- Job: carries six servos inside a robot's forearm.
- Datum: the forearm's axis, at the twist servo's horn face; distances run down toward the wrist.
- Twist servo: case 40.4 x 20 mm, output upward on the axis, ears' underside at 17.9 mm; 3.2 N m at stall. The two screws at its output end also hold a saddle for the harness, 2 mm thick, on its ears.
- Five finger servos: cases 22.8 x 12.2 mm. Each turns a pulley up to 19 mm across and 12.5 mm high, with two lines to the wrist. Lines pull up to 145 N.
- Ten sheaths, 2.2 mm across, end here and push back with their line's pull.
- Two boards, 26 x 30 mm, with holes 18 mm apart.
- Shell: four 2.3 mm holes, 32 mm to either side, at 25 and 51 mm, on a plane 3.5 mm off the axis.
- Room: 99 x 88 mm at the top; of the 88 mm only 57 mm between the shell's screw ribs, from 59.5 to 70.5 mm; 78 x 60 mm from 95 to 119 mm.
- 20 a year.

Four 19 mm pulleys and the thumb's of 14 mm, side by side, would need more than the 88 mm available, so the finger servos stand in two rows. Three sit low, 20 mm apart, which leaves 1 mm between pulleys. The other two sit 34 mm higher up the forearm and are raised by 12 mm, so their lines pass over the lower pulleys.

The bed is a 6 mm web on the forearm's middle plane, with a shelf across its top for the twist servo. Two ribs on its front and two on its back stiffen it against the lines' pull. The front ones lie under the pulleys, are only 3.5 mm deep, and wouldn't do alone: with all five finger servos stalled as the hand opens, the lines pull with 145 N and four times 102 N, and would bend the web beside the lower servos' windows with 9.2 N m. That is 33 MPa across the printed layers, which part at 25 to 30. The back ribs stand between the lower servos, 6 mm wide and 10 mm deep, from 67 to 108 mm; they bring this down to 13 MPa. The finger servos go in from the back, so no lead has to be threaded through a window.

At the lower end a 7 mm bar takes the sheaths in ten seats, 3.1 mm wide and 4 mm deep. Each sheath ends in a brass ferrule, 3 mm across with a 1.4 mm hole in its end. Only a 1.4 mm hole goes on for the line, so each ferrule butts against solid plastic. That plastic is too weak for a bare sheath on the strongest line: 145 N on the ring between 1.4 and 2.2 mm, 2.3 mm2, is 64 MPa, and PETG yields near 50. The ferrules bring this down to 26 MPa.

It is filament-printed in PETG, standing on its shelf. The back ribs' upper ends print on support, as the bar does. Pads on the shelf's side carry the two boards.

The model, in FreeCAD:

```python
"""Servo bed. z points up the forearm's axis and counts from the level of the elbow: the twist servo's horn face is at z = -101."""

import FreeCAD as App
import Part
from FreeCAD import Vector

GAP = 0.3  # running clearance between prints
PCB_T = 1.6
SERVO = dict(length=40.4, width=20, ears=54.5, holes=(49.5, 10), hole=4.4, up=10, down=26.7, end=10.1, collar=(13, 1.6), top=15.4)
MICRO = dict(length=22.8, width=12.2, ears=32.3, holes=(27.8, 0), hole=2.3, up=6.8, down=15.9, end=6.1, collar=(11.6, 4), top=13.8)
EAR_T = 2.5
HORN_T = 2.5
LEAD_NOTCH = 3.3
MICRO_HORN_Z = (11.3, 15)
HORN_TOP = SERVO["top"] + HORN_T
SEAM_LOW = -209
TWIST_PLATE_Z = (-101, -94)
SADDLE_T = 2
BED_X, BED_T, BED_RAISE, BED_RIB_X = -2.5, 6, 12, -6
FINGER_EARS_X = BED_X + BED_T + EAR_T  # the finger servos go in from the bed's back, so that their leads pass no window
FINGER_SERVOS = [(FINGER_EARS_X - BED_RAISE, 18.5, -156), *((FINGER_EARS_X, y, -190) for y in (20, 0, -20)), (FINGER_EARS_X - BED_RAISE, -18.5, -156)]
SHEATH_SEAT = 3.1  # for the brass ferrule on a sheath's end, 3 across
LINE_HOLE = 1.4
SEAT_DEPTH = 4
GUIDE_Z = (SEAM_LOW, -202)
SPLITTER_X = -20.5
SPLITTER_Y = 14
SPLITTER_Z = -130
SPLITTER_HOLES = [(-9, 0), (9, 0)]
WAY = {"X": Vector(1, 0, 0), "Z": Vector(0, 0, 1)}


def spot(axis, at, u, v):
    """A point from its place on an axis and (y, z) for X or (x, y) for Z."""
    return {"X": Vector(at, u, v), "Z": Vector(u, v, at)}[axis]


def both_sides(points):
    """An outline that is symmetric about v, from its half at +u."""
    return [*points, *((-u, v) for u, v in reversed(points))]


def prism(axis, start, end, points):
    corners = [spot(axis, start, u, v) for u, v in points]
    return Part.Face(Part.makePolygon(corners + corners[:1])).extrude(WAY[axis] * (end - start))


def block(x, y, z, r=0):
    """A box between pairs of coordinates, its upright edges rounded by r."""
    low = Vector(min(x), min(y), min(z))
    box = Part.makeBox(abs(x[1] - x[0]), abs(y[1] - y[0]), abs(z[1] - z[0]), low)
    if r:
        box = box.makeFillet(r, [e for e in box.Edges if e.BoundBox.ZLength > 1])
    return box


def about(half):
    return -half, half


def rod(axis, start, end, d, spots=((0, 0),)):
    return [Part.makeCylinder(d / 2, abs(end - start), spot(axis, min(start, end), u, v), WAY[axis]) for u, v in spots]


SCREW_SIZES = {  # thread, clearance hole, pilot hole, head, head's height
    "2.2": (2.2, 2.5, 1.7, 4.2, 1.8), "2.9": (2.9, 3.3, 2.3, 5.5, 2.4), "3.5": (3.5, 3.9, 2.8, 6.6, 2.9), "4.2": (4.2, 4.6, 3.3, 8, 3.5),
    "M2": (2, 2.4, 2, 4, 1.6), "M3": (3, 3.4, 3, 5.6, 2.4), "M4": (4, 4.5, 4, 8, 3.1), "M5": (5, 5.5, 5, 9.5, 3.7)}


class Screws:
    """A set of like pan-head screws: their heads bear at `head` on an axis, and their shanks point along it (way 1) or against it (-1)."""

    def __init__(self, size, length, axis, head, way, spots):
        self.length, self.axis, self.head, self.way, self.spots = length, axis, head, way, spots
        _, self.clearance, self.pilot, _, _ = SCREW_SIZES[size]

    def holes(self):
        """Clearance holes."""
        return rod(self.axis, self.head, self.head + self.way * self.length, self.clearance, self.spots)

    def pilots(self, more=1.5):
        return rod(self.axis, self.head, self.head + self.way * (self.length + more), self.pilot, self.spots)


def servo_holes(servo):
    middle = servo["end"] - servo["length"] / 2
    return sorted({(middle + s * servo["holes"][0] / 2, t * servo["holes"][1] / 2) for s in (-1, 1) for t in (-1, 1)})


def servo_span(servo, key="length"):
    """Along the case, from the output: the window for the case, or for its "ears"."""
    middle = servo["end"] - servo["length"] / 2
    return middle - servo[key] / 2 - GAP, middle + servo[key] / 2 + GAP


TWIST_EARS_Z = TWIST_PLATE_Z[0] - HORN_TOP
TWIST_SERVO_SCREWS = Screws("3.5", 9.5, "Z", TWIST_EARS_Z + EAR_T, -1, [(-x, y) for x, y in servo_holes(SERVO)[:2]])
SADDLE_SCREWS = Screws("3.5", 13, "Z", TWIST_EARS_Z + EAR_T + SADDLE_T, -1, [(-x, y) for x, y in servo_holes(SERVO)[2:]])
BED_SCREWS = Screws("2.9", 16, "X", BED_X, 1, [(y, z) for y in (-32, 32) for z in (-126, -152)])
SPLITTER_SCREWS = Screws("2.9", 8, "X", SPLITTER_X - PCB_T, 1, [(y + u, SPLITTER_Z) for y in (-SPLITTER_Y, SPLITTER_Y) for u, _ in SPLITTER_HOLES])


def finger_servo_screws(x, y, z):
    return Screws("2.2", 8, "X", x, -1, [(y, z - u) for u, _ in servo_holes(MICRO)])


PULLEY_Z = MICRO_HORN_Z[1] + 0.8  # the top of a tendon pulley's lower flange
GROOVES_Z = {-1: PULLEY_Z + 1, 1: PULLEY_Z + 3.5}  # of the closing and of the opening line, in the servo's frame


def sheath_seat(at, line):
    """Where the sheath of a servo's closing (-1) or opening line (1) stands in the bed's guide bar."""
    return at[0] - sum(GROOVES_Z.values()) / 2, 0.9 * at[1] + 5 * line


span, shelf, bar = servo_span(SERVO), (TWIST_EARS_Z - 8, TWIST_EARS_Z), SPLITTER_X + 1.5
seats, back = [sheath_seat(at, line) for at in FINGER_SERVOS for line in GROOVES_Z], BED_X + BED_T

bed = prism("X", BED_X, back, both_sides([(26, GUIDE_Z[0]), (28.5, GUIDE_Z[1]), (28.5, -173), (27.5, -172), (27.5, -157), (36, -157), (36, shelf[1])]))
added = [block((BED_X - BED_RAISE, BED_X), about(27.5), (-169, -132))]
for y in about(FINGER_SERVOS[1][1] / 2):  # ribs against the lines' pull
    added.append(block((BED_RIB_X, BED_X), (y - 3, y + 3), (GUIDE_Z[1], -169)))
    added.append(block((back, back + 10), (y - 3, y + 3), (GUIDE_Z[0], -168)))  # deeper on the back, between the lower servos
guide = prism("Z", *GUIDE_Z, [(BED_X, -26), (BED_X, 26), (-16, 26), (-27, 23.5), (-27, -23.5), (-16, -26)])
guide = guide.makeFillet(2, [e for e in guide.Edges if e.BoundBox.ZLength > 1 and abs(e.CenterOfMass.x + 27) < 0.01])
added.append(guide)
added.append(block((bar, 39), about(15), shelf, r=3))
added.append(block((bar, -span[1] - LEAD_NOTCH + GAP), about(27), (SPLITTER_Z - 3.5, shelf[1])))
added += rod("X", SPLITTER_X, bar, 6, SPLITTER_SCREWS.spots)
bed = bed.multiFuse(added).removeSplitter()

cuts = [
    block((-span[1], -span[0]), about(SERVO["width"] / 2 + GAP), (TWIST_EARS_Z - SERVO["down"] - 0.5, TWIST_EARS_Z)),
    block((-span[1] - LEAD_NOTCH + GAP, 0), about(LEAD_NOTCH), (SPLITTER_Z - 3.5, shelf[1]), r=2),
    block((BED_X - BED_RAISE, 0), about(LEAD_NOTCH), (TWIST_EARS_Z - SERVO["down"] - 0.5, SPLITTER_Z - 3.5)),  # the twist servo's lead
]
for x, y, z in FINGER_SERVOS:
    across = (y - MICRO["width"] / 2 - GAP, y + MICRO["width"] / 2 + GAP)
    cuts.append(block((BED_X - BED_RAISE, x), across, [z - u for u in servo_span(MICRO)]))
    cuts.append(block((x - EAR_T, back + EAR_T), across, [z - u for u in servo_span(MICRO, "ears")]))
    cuts += finger_servo_screws(x, y, z).pilots()
cuts += rod("Z", *GUIDE_Z, LINE_HOLE, seats)
cuts += rod("Z", GUIDE_Z[0], GUIDE_Z[0] + SEAT_DEPTH, SHEATH_SEAT, seats)
cuts += TWIST_SERVO_SCREWS.pilots()
cuts += SADDLE_SCREWS.pilots()
cuts += SPLITTER_SCREWS.pilots()
cuts += BED_SCREWS.holes()
for tool in cuts:
    bed = bed.cut(tool)

result = bed.removeSplitter()
Part.show(result)
```
